This part joins an actuator's output bearings and ring gear to its front plate. Distances run rearward from the plate's back face.

- Plate: a centring recess, 41 mm across and 2 deep; six M4 threads at radius 24, every 60° from 0°; two 3 mm dowels at radius 25, 90° and 270°, standing 4 mm out.
- Bearings: two angular-contact, 37 mm outside, 7 wide, at 5 to 12 and 13.5 to 20.5, back to back. The front one carries up to 525 N.
- Ring gear: front face at 17.5, centring bore 60 mm, six M3 threads at radius 33, every 60° from 30°; two 3 mm dowels at radius 33, 0° and 180°, standing 4 mm out. It passes on 53 N m at peak and 98 N m in a brake stop.
- Housing: a 72 mm bore, which this part should centre in.
- The rotating carrier starts at 20.9.
- Up to 80 °C; 100 a year.

Gears and shaft must share an axis, so flange, rear spigot and both bearing seats are turned in one chucking. 7075-T6 keeps the part light and grows with the aluminium plate and housing.

A rib 1.5 mm wide separates the seats. Preload presses both outer rings against it. The seats are 0.01 mm tight, and at 80 °C the aluminium lets go of the steel rings by about 0.016 mm. I accept that, since the rib still holds them endwise.

The M4 heads sink from behind in 7.6 mm bores, down to 10 mm from the plate. That leaves 1.7 mm of wall both towards the bearings and to the 59 mm outside. In front, that smaller diameter gives the ring's M3 heads room ahead of the 7 mm flange.

The nose is 40.97 mm, the ring's spigot 59.97 mm and the flange 71.93 mm, each a sliding fit. Dowel holes back up the screws' friction.

The model, in CadQuery:

```python
"""Bearing cartridge. z is its axis and runs rearward; the plate's back face lies at z = 10, so stations here are 10 more than the brief's distances."""

import math
import cadquery as cq

CLEAR = {2: 2.4, 2.5: 2.9, 3: 3.4, 4: 4.5, 6: 6.6}
HEAD_BORE = {3: 6.2, 4: 7.6}
LEAD_IN = 0.5
EDGE = 0.3
SLIP, EASY = 0.03, 0.07  # off a spigot's diameter, and off that of a large one that slides a long way
K5 = 0.01  # on a bearing journal, or off its seat
REAMED = 0.02  # under a pressed dowel or bush, over a sliding dowel


def polar(r, *angles):
    return [(r * math.cos(math.radians(a)), r * math.sin(math.radians(a))) for a in angles]


def spaced(count, first=0):
    return [first + k * 360 / count for k in range(count)]


PLATE = 10
MAIN_BEARING = (25, 37, 7)  # 71805
MAIN_A = 15
RIB_W = 1.5
RIB_D = 34
RIB = MAIN_A + MAIN_BEARING[2]
MAIN_B = RIB + RIB_W
MAIN_END = MAIN_B + MAIN_BEARING[2]
GEARBOX_D, CARTRIDGE_D, CARTRIDGE_FLANGE_AT, CARTRIDGE_NOSE_D, CARTRIDGE_RECESS = 72, 59, 20.5, 41, 8
CARTRIDGE_AT = CARTRIDGE_RECESS + 0.2
CARTRIDGE_SCREWS = polar(24, *spaced(6))
CARTRIDGE_HEADS_AT = 20
CARTRIDGE_DOWELS = polar(25, 90, 270)
RING_BOLT_R = 33
RING_SCREWS, RING_DOWELS = polar(RING_BOLT_R, *spaced(6, 30)), polar(RING_BOLT_R, 0, 180)
DOWEL_D = 3
DOWEL_REAM = 4.5
DOWEL_DRILL = 5.5
RING_AT = 27.5
RING_SKIRT_ID = 60
CARTRIDGE_OUTSIDE = [(CARTRIDGE_NOSE_D - SLIP, CARTRIDGE_AT, EDGE), (CARTRIDGE_NOSE_D - SLIP, PLATE), (CARTRIDGE_D, PLATE, EDGE), (CARTRIDGE_D, CARTRIDGE_FLANGE_AT),
                     (GEARBOX_D - EASY, CARTRIDGE_FLANGE_AT, 0.2), (GEARBOX_D - EASY, RING_AT, EDGE), (RING_SKIRT_ID - SLIP, RING_AT), (RING_SKIRT_ID - SLIP, MAIN_END, LEAD_IN)]
MAIN_SEAT_D = MAIN_BEARING[1] - K5
CARTRIDGE_BORE = [(MAIN_SEAT_D, CARTRIDGE_AT, LEAD_IN), (MAIN_SEAT_D, RIB), (RIB_D, RIB), (RIB_D, MAIN_B), (MAIN_SEAT_D, MAIN_B), (MAIN_SEAT_D, MAIN_END, EDGE)]


def half_section(outside, bore):
    """The closed (radius, station) polygon of a turned piece, with its chamfers."""
    ring, points = [(p[0] / 2, *p[1:]) for p in [*outside, *bore[::-1]]], []
    for k, p in enumerate(ring):
        if len(p) == 2:
            points.append(p)
            continue
        for q in (ring[k - 1], ring[(k + 1) % len(ring)]):
            t = p[2] / math.dist(p[:2], q[:2])
            points.append((p[0] + (q[0] - p[0]) * t, p[1] + (q[1] - p[1]) * t))
    return [p for k, p in enumerate(points) if math.dist(p, points[k - 1]) > 1e-6]


def drills(z, spots, d, depth):
    """Cutters for flat-bottomed holes, forward from station z; a negative depth runs rearward."""
    return cq.Workplane("XY", origin=(0, 0, z)).pushPoints(spots).circle(d / 2).extrude(-depth)


cartridge = (
    cq.Workplane("XZ")
    .polyline(half_section(CARTRIDGE_OUTSIDE, CARTRIDGE_BORE))
    .close()
    .revolve(360, (0, 0, 0), (0, 1, 0))
    .cut(drills(MAIN_END, CARTRIDGE_SCREWS, CLEAR[4], MAIN_END - PLATE))
    .cut(drills(MAIN_END, CARTRIDGE_SCREWS, HEAD_BORE[4], MAIN_END - CARTRIDGE_HEADS_AT))
    .cut(drills(RING_AT, RING_SCREWS, CLEAR[3], RING_AT - CARTRIDGE_FLANGE_AT))
    .cut(drills(RING_AT, RING_DOWELS, DOWEL_D + REAMED, RING_AT - CARTRIDGE_FLANGE_AT))
    .cut(drills(PLATE, CARTRIDGE_DOWELS, DOWEL_D + REAMED, -DOWEL_REAM))
    .cut(drills(PLATE, CARTRIDGE_DOWELS, DOWEL_D - 0.2, -DOWEL_DRILL))
)

result = cartridge
```
